- The floor of the rib box that joins a dish antenna to its turning hub.
- Datum: the hub's top face, on its axis; x runs towards the dish's low end.
- Hub: 176 mm across, with four 5.5 mm holes at x ±64, y ±44 mm, screwed from below. Three M5 screw heads, 8.5 mm across, stand on its face on a 37 mm circle.
- Two upright ribs of 2 mm aluminium are welded on, with inner faces at y ±57 mm. Behind x = −170 mm their lower edges rise steeply; in front they run beyond 660 mm.
- The dish's back lies about 100 mm above the datum at the axis, 14 mm below it at x = 400 and 47 mm below it at x = 660.
- Load: about 10 kg of dish at 7 g.
- Must be light. One a year.

A straight floor at hub level would run into the dish, whose back drops below the hub's face. So the keel is flat from x = −170 to 110 mm, slopes down by 70 mm until x = 400, and runs level again to 660. The ribs keep about 20 mm of depth at that end. The first bend lies 22 mm outside the hub, which therefore sits on flat metal.

It is one strip of 2 mm 5052 aluminium, laser-cut with two shallow bends of 13.6 degrees. This alloy bends and welds well, and the ribs give the stiffness, so the floor can be as thin as they are. The width is 124 mm, 3 mm beyond each rib, as a ledge for the weld.

A 52 mm hole clears the three screw heads, which reach 45.5 mm across. Four 6.4 mm holes take clinch nuts, because nobody can hold a nut inside the closed box.

The model, in build123d:

```python
"""Keel."""

import math
from build123d import *

HUB_HOLES = [(x, y) for x in (-64, 64) for y in (-44, 44)]
RIB_T = 2
RIB_Y = 57
KEEL = [(-170, 0), (110, 0), (400, -70), (660, -70)]  # underside of the rib box
CLINCH = {4: (5.4, 7.9), 5: (6.4, 8.7)}  # self-clinching nuts: hole and body


def strip(points, t, radii):
    """Section of a sheet t thick that lies to the left of a line through the points, bent to these inside radii."""
    p = [Vector(q) for q in points]
    ways = [(b - a).normalized() for a, b in zip(p, p[1:])]
    left = [Vector(-w.Y, w.X) for w in ways]
    edges = [Edge.make_line(p[k], p[k] + left[k] * t) for k in (0, -1)]
    for off in (0, t):
        last = p[0] + left[0] * off
        for k, (a, b) in enumerate(zip(ways, ways[1:])):
            radius = (radii[k] if isinstance(radii, tuple) else radii) + t * (a.cross(b).Z > 0)
            back = radius * math.tan(math.radians(a.get_angle(b) / 2))
            start, end = p[k + 1] - a * back + left[k] * off, p[k + 1] + b * back + left[k + 1] * off
            edges += [Edge.make_line(last, start), Edge.make_tangent_arc(start, a, end)]
            last = end
        edges.append(Edge.make_line(last, p[-1] + left[-1] * off))
    return Face(Wire.combine(edges)[0])


def bore(plane, places, d, depth):
    """Holes of this depth behind a plane; cut them with mode=Mode.SUBTRACT."""
    return [Solid.make_cylinder(d / 2, depth, Plane(plane.from_local_coords(p), z_dir=-plane.z_dir)) for p in places]


with BuildPart() as keel:
    with BuildSketch(Plane.XZ):
        add(strip(KEEL, RIB_T, RIB_T))
    extrude(amount=RIB_Y + RIB_T + 3, both=True)
    add(bore(Plane.XY.offset(RIB_T), HUB_HOLES, CLINCH[5][0], RIB_T) + bore(Plane.XY.offset(RIB_T), [(0, 0)], 52, RIB_T), mode=Mode.SUBTRACT)

result = keel.part
```
